The floor of each deck on a wafer-pod cart closes a rectangular frame of 1.5 mm wall tube, 620 mm wide and 570 mm deep inside. From the centre of that opening, three 12 mm round bosses pass through the floor at x ±115, y 40 and at x 0, y −160 mm. They carry the pod's 300 N into two 20 mm wide beams that lie under the floor along y 40 and y −160. A loose 3 mm mat covers the top. The floor must seal against the frame all round, so that wiping liquid cannot run through, and must conduct charge from mat and bosses to the frame. Make 400 a year.

The bosses are welded into beams, so the floor mainly has to seal, conduct and hold the frame square. Flat 304 sheet does all three without a coating. At 400 a year a laser cuts outline and holes in one program, with no press tool to pay for.

The outline is a plain 620 × 570 mm rectangle, the full opening, so the tubes can be clamped against its edges before welding. A thickness of 2 mm lets an unbroken seam run against the 1.5 mm tube walls. It also makes the pan heavy: 620 × 570 × 2 mm comes to about 5.6 kg.

The three boss holes are 12.2 mm, 0.1 mm a side over the bosses, which keeps the gap small for the weld. They are cut with the outline, so their places relate directly to the edges.

The model, in FreeCAD:

```python
"""Pan."""

import FreeCAD as App
import Part
from FreeCAD import Vector

WIDTH, DEPTH = 680, 630
TUBE = 30
SHEET, PAN_HOLE = 2, 12.2  # flat pans
POD_Y = -40  # the wafers' axis; both decks have the one pin pattern of SEMI E57
PIN_X, PIN_DOOR_Y, PIN_BACK_Y = 115, 80, -120
INNER_W, INNER_D = WIDTH - 2 * TUBE, DEPTH - 2 * TUBE
PINS = [(-PIN_X, POD_Y + PIN_DOOR_Y), (PIN_X, POD_Y + PIN_DOOR_Y), (0, POD_Y + PIN_BACK_Y)]

pan = Part.makeBox(INNER_W, INNER_D, SHEET, Vector(-INNER_W / 2, -INNER_D / 2, 0))
for x, y in PINS:
    pan = pan.cut(Part.makeCylinder(PAN_HOLE / 2, SHEET + 2, Vector(x, y, -1)))

result = pan
Part.show(result)
```
